On deck, an underwater vehicle rests on two guards near its stern and on a pin under its belly. The pin keeps a sonar head off the deck.

- Seat: a 5.9 mm hole, 13 mm deep, in the outer face of an aluminium rail. That face is 141 mm below the vehicle's axis.
- Guards: lowest point 202 mm below the axis, 729 mm aft of the pin.
- Sonar: lowest face 156 mm below the axis, reaching 329 mm ahead of the pin. It must clear a flat deck by 20 mm.
- Loads: 330 N along the pin at rest; 100 N sideways at its tip.
- Sea water, wet decks, bare hands.
- Two per vehicle, 120 a year.

Geometry gives the length. A pin that stands out 48 mm touches the deck 189 mm below the axis. The vehicle then leans 1° nose down, and the deck passes 183 mm below the axis at the sonar's front edge: 27 mm clear. About 43 mm would just meet the limit.

Strength settles the bar. At 6 mm diameter, 100 N × 48 mm / 21.2 mm³ = 226 MPa. Annealed 316 yields near 205, so the pin is cut from cold-drawn 316, which is well above that. The standing load adds only 12 MPa.

The inner 13 mm are knurled and pressed into the hole, so there is no thread to weaken the root. A slim chamfer starts the pin in its hole, and a 1 mm chamfer takes the edge off the tip.

The model, in CadQuery:

```python
"""Rail pin, its knurl not drawn. z = 0 is the rail's outer face, 141 mm below the vehicle's axis; +z points down to the deck."""

import cadquery as cq

PIN_R, PIN_L = 3, 48
PIN_HOLE_DEPTH = 13  # for the pin's knurled end

PIN_PROFILE = [(0, -PIN_HOLE_DEPTH), (PIN_R - 0.4, -PIN_HOLE_DEPTH), (PIN_R, 1 - PIN_HOLE_DEPTH), (PIN_R, PIN_L - 1), (PIN_R - 1, PIN_L), (0, PIN_L)]

pin = cq.Workplane("XZ").polyline(PIN_PROFILE).close().revolve(360, (0, 0), (0, 1))

result = pin
```
